Design the bottom of the cabinet for a desktop vacuum coater that weighs up to 68 kg. The datum is the chamber's axis, with y to the front.

- Side walls: inner faces at x ±258. Back at y -305.9, front sheet at y 285.7.
- Four feet with M10 studs: x ±245, y -279 and 252.
- A chassis of electrics stands 12 mm above this part, from x -180 to 230 and y -270 to 260. Its cooling air comes in from below.
- An 80 mm fan at (91, -35), with M3 screws on a 71.5 mm square, draws air through this part and blows it up at the vacuum pump. It stands on this part, in an 84 mm square opening of the chassis, and its blades start about 5 mm above the plate.
- Water from a drip roof falls along x -186, between y -133 and 110. It must run out onto the bench.

No opening may admit a finger. We need 40 a year.

Feet, air and leaking water all pass through this one plate. I make it a flat 3 mm sheet of DC01, 516 x 591.6 mm. Every opening is laser cut, and the plate is welded into the cabinet and powder coated with it.

- **Feet:** each carries 68 x 9.81 / 4 = 167 N. The 11 mm holes lie 13 mm from the side walls, so the load that the walls carry reaches the feet over a short lever.
- **Air:** 30 slots of 60 x 4 mm give about 7,100 mm². Two rows lie in front of the chassis and three behind it, where it can't cover them.
- **Fan:** four rings of four 4 mm slots span radii from 17 to 39 mm, which is roughly the ring that the blades sweep.
- **Water:** one slot of 6 x 250 mm lies under the drip line, 4 mm outside the chassis' edge. It runs from y -136.5 to 113.5, 3.5 mm past both ends of the line. Four slots of 55 mm would leave three 10 mm webs under the line, 30 of its 243 mm, and a drip that lands there can stay on the flat sheet and spread under the chassis.

The widest slot is the drain's 6 mm, too narrow for the full 12 mm of a test finger, but a fingertip goes in. ISO 13857 asks for 10 mm behind a slot of that width, and the chassis stands 15 mm above the plate's underside. At the fan the blades turn about 8 mm from the underside. Slots of 8 mm wouldn't be safe there, since they need 20 mm behind them; slots of 4 mm need only 2 mm. So the fan's slots are 4 mm wide, at radii of 19, 25, 31 and 37 mm, with about 4 mm between their ends. They leave about 2,500 mm² open, against 2,440 mm² for two rings of 8 mm slots.

The part in build123d (millimetres):

```python
"""Floor."""

from math import cos, radians, tan
from build123d import *

def corners_of(dx, dy, about=(0, 0)):
    return [(about[0] + i * dx / 2, about[1] + j * dy / 2) for i in (-1, 1) for j in (-1, 1)]


CLEAR = {2: 2.4, 3: 3.4, 4: 4.5, 5: 5.5, 6: 6.6, 8: 9}  # clearance holes
WIDTH = 520
WALL = 2
FLOOR_T = 3
FLOOR_Z = 26
REAR_Y = -308
NOSE_Y = 338
NOSE_Z = 107
REAR_LEAN = 2
CHIN_LEAN = 32
INNER_X = WIDTH / 2 - WALL
CHIN_Y = NOSE_Y - (NOSE_Z - FLOOR_Z) * tan(radians(CHIN_LEAN))
FEET = [(x, y) for x in (-245, 245) for y in (-279, 252)]
FOOT_THREAD = 10
FAN_PITCH = 71.5
PUMP_FAN_AT = (91, -35)
FLOOR_SLOT = 4  # keeps fingertips from the fan's blades
FLOOR_GRILLE = [(19, 4, 57, 66), (25, 4, 54, 72), (31, 4, 52.5, 75), (37, 4, 51.5, 77)]
DRAIN_AT = (-187, -11.5)
CUT, HERE = Mode.SUBTRACT, [(0, 0)]


def outline(*corners):
    """A polygon of (x, y) corners; (x, y, r) is rounded."""
    with BuildSketch() as sketch:
        Polygon(*[c[:2] for c in corners], align=None)
        for x, y, r in (c for c in corners if len(c) == 3):
            fillet(sketch.vertices().sort_by_distance((x, y, 0))[0], r)
    return sketch.sketch


def oblong(w, h, r=0, at=HERE):
    with BuildSketch() as sketch:
        with Locations(*at):
            RectangleRounded(w, h, r) if r else Rectangle(w, h)
    return sketch.sketch


def arc_slots(width, arcs, about=(0, 0)):
    """Round-ended slots on arcs of (radius, first angle, arc)."""
    with BuildLine() as lines:
        paths = [CenterArc(about, *arc) for arc in arcs]
    with BuildSketch() as sketch:
        for path in paths:
            SlotArc(path, width)
    return sketch.sketch


def grille(width, rings, about):
    """Rings of (radius, slots, first angle, arc)."""
    return arc_slots(width, [(r, first + 360 * k / n, arc) for r, n, first, arc in rings for k in range(n)], about)


def pad(sketch, z0, z1, on=Plane.XY, mode=Mode.ADD):
    extrude(on.offset(z0) * sketch, z1 - z0, dir=on.z_dir, mode=mode)


def pocket(sketch, z0, z1, on=Plane.XY):
    pad(sketch, z0, z1, on, CUT)


def block(x0, x1, y0, y1, z0, z1, mode=Mode.ADD):
    pad(outline((x0, y0), (x1, y0), (x1, y1), (x0, y1)), z0, z1, mode=mode)


def boss(d, z0, z1, at=HERE, on=Plane.XY, mode=Mode.ADD):
    with BuildSketch() as sketch:
        with Locations(*at):
            Circle(d / 2)
    pad(sketch.sketch, z0, z1, on, mode)


def bore(d, z0, z1, at=HERE, on=Plane.XY):
    boss(d, z0, z1, at, on, CUT)


rear = REAR_Y + WALL / cos(radians(REAR_LEAN)) + FLOOR_T * tan(radians(REAR_LEAN))
with BuildPart() as floor:
    block(-INNER_X, INNER_X, rear, CHIN_Y - WALL * cos(radians(CHIN_LEAN)), 0, FLOOR_T)
    bore(FOOT_THREAD + 1, 0, FLOOR_T, FEET)
    pocket(oblong(60, 4, 1.9, [(x, 266 + 8 * k) for x in range(-175, 176, 70) for k in range(2)]), 0, FLOOR_T)  # air inlets
    pocket(oblong(60, 4, 1.9, [(x, -294 + 8 * k) for x in range(-175, 176, 70) for k in range(3)]), 0, FLOOR_T)
    pocket(grille(FLOOR_SLOT, FLOOR_GRILLE, PUMP_FAN_AT), 0, FLOOR_T)
    bore(CLEAR[3], 0, FLOOR_T, corners_of(FAN_PITCH, FAN_PITCH, PUMP_FAN_AT))
    pocket(oblong(6, 250, 2.9, [DRAIN_AT]), 0, FLOOR_T)  # one slot, with no web to catch a drip

result = floor.part
```
